- Stiffens the side shell of a drone's hull at x = 675 mm from the stern, one on each side: 40 a year.
- The shell is 2.5 mm ASA. Outside, the section is a full oval (exponent 2.4) of about 292 mm half beam, 119 below the widest line and 132 above it.
- The hull's centre wall has its outer face 84 mm from the centre line. The hoop spans from there, under the deck, round to the bottom.
- In both corners between wall and shell runs an angle strip. It laps the shell by 20 mm and the wall by 10, and is 1.5 thick.
- Bilge water must pass along the bottom, and air along the top.
- The next supports are 115 mm away on either side. The shell sees 0.05 bar, inward or outward.
- Wet with salt water, and flooded in every dive.

The load is small but spread: 0.005 MPa over a pitch of 115 mm is 0.58 N/mm. What counts is depth, so the hoop is a flat ring cut on edge, 3 mm thick and 20 mm deep. Taken alone, as a simple beam over the 208 mm from wall to hull side, it sees 0.58 × 208² / 8 = 3,100 N mm over 198 mm³, or 16 MPa. The shell bonded to it helps.

ASA sheet is the natural choice: it glues to the shell and grows with it in the sun. Laser cutting gives the fair outer curve without a tool. That curve is cut to the smaller of the hoop's two faces, since the hull tapers, and lies 0.1 mm clear of the shell for glue.

Each end has a notch 26 mm long and 13 mm high. It clears the angle strip and leaves a way for water and air. The hoop is weakest there, so the shell itself takes the bending: 1,370 N mm over 120 mm³ is 11 MPa.

The model, in CadQuery:

```python
"""Hoop A, drawn flat: in the solid x runs outboard from the hull's centre line, y up from its widest line, and z through the thickness.
In the hull's lines x runs forward from the stern."""

import math
from functools import cache
import cadquery as cq

LENGTH = 4140
HULL_ROWS = [  # x, half beam, depth, height
    (0, 20, 4, 4), (30, 118, 27, 28), (100, 186, 52, 54), (200, 228, 74, 77), (500, 276, 106, 116),
    (1200, 324, 146, 166), (2100, 338, 168, 188), (2800, 318, 170, 182), (3400, 264, 140, 146),
    (3880, 182, 81, 82), (4040, 120, 46, 46), (4110, 68, 23, 23), (LENGTH, 12, 4, 4)]
FULLNESS = 2.4
SHELL = 2.5
BOND = 0.2  # glue line
TROUGH = 80
WALL = 4
WALL_OUT = TROUGH + WALL
LIMBER_NOTCH = (26, 13)
HOOPS, HOOP, HOOP_THICK = (*range(675, 1366, 115), *range(1585, 2531, 105), 2745, 2860, 2975, 3090, 3200, 3310, 3420), 20, 3


def polar(radius, angle):
    return radius * math.cos(math.radians(angle)), radius * math.sin(math.radians(angle))


def run(x):
    """Stations crowd towards the round ends."""
    return math.acos(1 - 2 * min(max(x, 0), LENGTH) / LENGTH)


@cache
def batten(column):
    """The slopes of a batten that is sprung through one column of the rows."""
    steps = [run(b[0]) - run(a[0]) for a, b in zip(HULL_ROWS, HULL_ROWS[1:])]
    rates = [(b[column] - a[column]) / h for a, b, h in zip(HULL_ROWS, HULL_ROWS[1:], steps)]
    slopes = rates[:1] + rates
    for _ in range(30):
        for k in range(1, len(steps)):
            before, after = steps[k - 1:k + 1]
            slopes[k] = (after * (3 * rates[k - 1] - slopes[k - 1]) + before * (3 * rates[k] - slopes[k + 1])) / (2 * (before + after))
    return slopes


@cache
def lines(x):
    """Half beam, depth and height at x."""
    k = max(sum(row[0] < x for row in HULL_ROWS[:-1]) - 1, 0)
    a, b = HULL_ROWS[k:k + 2]
    h = run(b[0]) - run(a[0])
    t = (run(x) - run(a[0])) / h
    return [(1 - t) ** 2 * ((1 + 2 * t) * a[c] + t * h * batten(c)[k]) + t * t * ((3 - 2 * t) * b[c] + (t - 1) * h * batten(c)[k + 1]) for c in (1, 2, 3)]


def outside(x, angle):
    half, low, high = lines(x)
    c, s = polar(1, angle)
    r = (abs(c) ** FULLNESS + abs(s) ** FULLNESS) ** (-1 / FULLNESS)
    return cq.Vector(x, half * r * c, ((high + low) + (high - low) * r * s) / 2 * r * s)


def normal(x, angle):
    return (outside(x, angle + 0.1) - outside(x, angle - 0.1)).cross(outside(x + 1, angle) - outside(x - 1, angle)).normalized()


def skin(x, angle, inset=0):
    """A point of the section at x, inset under the outer face; angle 0 is to port, 90 on top."""
    if not inset:
        return outside(x, angle)
    n = normal(x, angle)
    return outside(x, angle) - cq.Vector(0, n.y, n.z) * (inset / (n.y ** 2 + n.z ** 2))


@cache
def angle_at(x, y, up, inset=0):
    """Where the deck (up = 1) or the bottom (up = -1) crosses y."""
    angle = up * math.degrees(math.acos(y / lines(x)[0]))
    for _ in range(6):
        angle -= (skin(x, angle, inset).y - y) * 0.2 / (outside(x, angle + 0.1).y - outside(x, angle - 0.1).y)
    return angle


def arcs_through(outline, points):
    """Carry the outline on from the first point to the last."""
    for k in range(1, len(points) - 1, 2):
        outline = outline.threePointArc(points[k], points[k + 1])
    return outline


def band(upper, lower):
    """The closed outline between two fair curves."""
    outline = arcs_through(cq.Workplane("XY").moveTo(*lower[0]), lower)
    return arcs_through(outline.lineTo(*upper[-1]), upper[::-1]).close()


def half_section(x, thick, inset=SHELL + BOND / 2):
    """Points from the wall's foot round to its top, at the smaller face of a plate that stands across the hull."""
    face = x + math.copysign(thick / 2, x - LENGTH / 2)
    a, b = (angle_at(face, WALL_OUT, up, inset) for up in (-1, 1))
    return [(p.y, p.z) for p in (skin(face, a + (b - a) * k / 20, inset) for k in range(21))]


def limbers(rim):
    """Notches in the corners clear the bonding angles, and let the bilge water and the air through."""
    notch = cq.Sketch().rect(2 * LIMBER_NOTCH[0], 2 * LIMBER_NOTCH[1]).vertices().fillet(10)
    return cq.Workplane("XY").pushPoints([rim[0], rim[-1]]).placeSketch(notch).extrude(HOOP_THICK)


x = HOOPS[0]

rim, inner = half_section(x, HOOP_THICK), half_section(x, HOOP_THICK, SHELL + HOOP)

result = band(inner, rim).extrude(HOOP_THICK).cut(limbers(rim))
```
